Route the oil line that brings rollback oil from the tractor's hose to the loader's valve block and one bucket cylinder. It carries up to 95 L/min at 200 bar.

The datum is on the loader's centre line, in the middle of the row of four lines. Coordinates are back, sideways, up, in mm:
- end in the valve block: −47.5, 20, 6.7, running sideways
- clamp: −47.5, 248, 6.7
- branch for the cylinder's hose, on top: −47.5, 440, 6.7
- clamps on the arm: 862, 559, 1,030 and 1,779, 559, 1,187
- tractor's hose: 2,134, 517, 1,248

The arm has a knee between the row and its first clamp; the line must follow the arm's inner face. Neighbouring lines lie 32 mm away. Stones and branches hit it. We build 200 a year.

Hose along the arm would chafe and snag, so this is steel tube, 15.875 mm outside with a 1.6 mm wall. Hoop stress at 200 bar is 20 × 12.7 / 3.2 = 79 MPa, easy for S235. At full flow the oil runs at 12.5 m/s. That is fast, but a larger tube would crowd its neighbours at 32 mm.

Three bends are enough: 90° where the line leaves the row for the arm, about 50° at the knee, and about 16° near the rear, where it turns inward to the tractor's hose. All have a 32 mm centreline radius, twice the diameter, so the CNC bender needs one tool. The clamps sit on the straights between.

The branch is a 10 mm hole in the top of the tube, 440 mm from the centre line. A hole weakens the wall, so it needs a fitting that wraps the tube there. The tube is painted outside.

The part in FreeCAD (millimetres):

```python
"""Rollback feed line."""

import math
import FreeCAD as App
import Part
from FreeCAD import Vector


def polar(length, angle):
    return Vector(length * math.cos(math.radians(angle)), length * math.sin(math.radians(angle)), 0)


LIGHT = 6.35
MEDIUM = 9.53
ARM_Y = 635
ARM_W = 88.9
KNEE_OUT = ARM_W / 2 + LIGHT
OIL_WAY = 10
LINE_D, LINE_WALL, LINE_R, LINE_PITCH = 15.875, 1.6, 32, 32
CLAMP_H = 15.5
LINE_Y = ARM_Y - KNEE_OUT - MEDIUM - CLAMP_H
ROW, ROW_SLOPE = Vector(1432, 1253, 0), -8
LINE_KNEE, LINE_SLOPE, LINE_SPREAD = Vector(1987, 2182, 0), 9.7, -55
VALVE_W, VALVE_NUT, VALVE_SEAT, STAGGER = 60, 25, 35, 35  # every other nut stands out, for the spanner


def across(p, y):
    return Vector(p.x, y, p.y)


def along_line(k, length, y=LINE_Y):
    """A point of line k on the rear half of the arm."""
    return across(LINE_KNEE + polar(length, LINE_SLOPE) + polar((k - 1.5) * LINE_PITCH, LINE_SLOPE - 90), y)


def in_row(k, y):
    return across(ROW + polar((k - 1.5) * LINE_PITCH, ROW_SLOPE), y)


def nut_face(k):
    return VALVE_W / 2 + VALVE_NUT + STAGGER * (k % 2)


def line_corners(k):
    knee = along_line(k, (k - 1.5) * LINE_PITCH * math.tan(math.radians(LINE_SPREAD - LINE_SLOPE + 90)))
    return [in_row(k, nut_face(k) - VALVE_SEAT), in_row(k, LINE_Y), knee]


def feed_path(k):
    jog, end = 1460, 1610 - STAGGER * (k % 2)
    return line_path(line_corners(k) + [along_line(k, jog), along_line(k, end, LINE_Y - 0.28 * (end - jog))])


def line_path(corners):
    """A wire through the corners, each one rounded to LINE_R."""
    points = [p - across(ROW, 0) for p in corners]
    edges = []
    last = points[0]
    for before, corner, after in zip(points, points[1:], points[2:]):
        back = (before - corner).normalize()
        ahead = (after - corner).normalize()
        half = back.getAngle(ahead) / 2
        inward = (back + ahead).normalize()
        setback = LINE_R / math.tan(half)
        arc_start = corner + back * setback
        arc_mid = corner + inward * (LINE_R / math.sin(half) - LINE_R)
        arc_end = corner + ahead * setback
        edges.append(Part.LineSegment(last, arc_start).toShape())
        edges.append(Part.Arc(arc_start, arc_mid, arc_end).toShape())
        last = arc_end
    edges.append(Part.LineSegment(last, points[-1]).toShape())
    return Part.Wire(edges)


k = 0

path = feed_path(k)
line_start = line_corners(k)[0] - across(ROW, 0)


def sweep_circle(radius):
    profile = Part.Wire([Part.makeCircle(radius, line_start, Vector(0, 1, 0))])
    return path.makePipeShell([profile], True, False)


line = sweep_circle(LINE_D / 2).cut(sweep_circle(LINE_D / 2 - LINE_WALL))

# Where the hose of line k leaves it, and which way.
start, way = in_row(k, 440 + 40 * k), across(polar(1, ROW_SLOPE + 90), 0)
oil_way = Part.makeCylinder(OIL_WAY / 2, LINE_D, start - across(ROW, 0), way)

result = line.cut(oil_way)
Part.show(result)
```
